- Closes the air inlet inside a robot vacuum's dust bin when the fan stops, so that dirt stays in
- Datum: the bin's inner front wall edge, y to the rear; all faces level, mm
- Inlet: upright chimney with an opening 50 wide, from y 4.8 to 11.8; its rim is 1.4 thick and level with the ledge
- Ledge for fixing: in front of y 0, 14 deep
- Must open to 60° in the air stream, with some 800 Pa of suction available, and fall shut by itself
- Sand, crumbs, hair; wiped or rinsed now and then
- 50,000 a year

Air should lift it and its own weight should shut it, so the flap is a sheet that is its own hinge. It is EPDM rubber, 0.3 mm thick, cut on a steel-rule die. Rubber this thin bends without a pin or spring, and rinsing doesn't harm it.

It measures 52.4 by 17.5 mm. The front 4.5 mm is glued to the ledge, and the rest bends along the ledge's edge. It covers the opening by about 1.2 mm at both ends and at the back, so it rests on the chimney's rim. Only its two rear corners hang over, by 0.3 mm, as the rim's outer corners have a 3.4 mm radius; that does no harm.

The free part weighs about 0.25 g. Some 6 Pa under it balances that weight. Bending the rubber to 60° takes some 40 Pa more, at a modulus of 4 MPa, and the sum is still little against 800 Pa. The corners have a 2 mm radius. How well it shuts with hair on the rim has to be tested.

CAD program (OpenSCAD, mm):

```openscad
// Flap. The brief's datum is at y = FLAP_ROOT (-22.8) here, and the ledge at z = CHIMNEY_Z (38.6); y to the rear, z up.

$fn = 96;

BIN_WALL = 1.6;
STEP_Y = -24.4; // outer face of the bin's front wall
STEP_Z = 37;    // underside of the ledge
SLOT_X = 25;
SLOT_BACK = -11;
CHIMNEY_Z = STEP_Z + BIN_WALL;
FLAP_ROOT = STEP_Y + BIN_WALL;
FLAP_LAND = 4.5;
FLAP_T = 0.3;

// A rectangle with corner radius r.
module frame(x0, x1, y0, y1, r) {
    translate([x0 + r, y0 + r])
        offset(r = r)
            square([x1 - x0 - 2 * r, y1 - y0 - 2 * r]);
}

module flap() {
    translate([0, 0, CHIMNEY_Z])
        linear_extrude(height = FLAP_T)
            frame(-SLOT_X - 1.2, SLOT_X + 1.2, FLAP_ROOT - FLAP_LAND, SLOT_BACK + 1.2, 2);
}

flap();
```
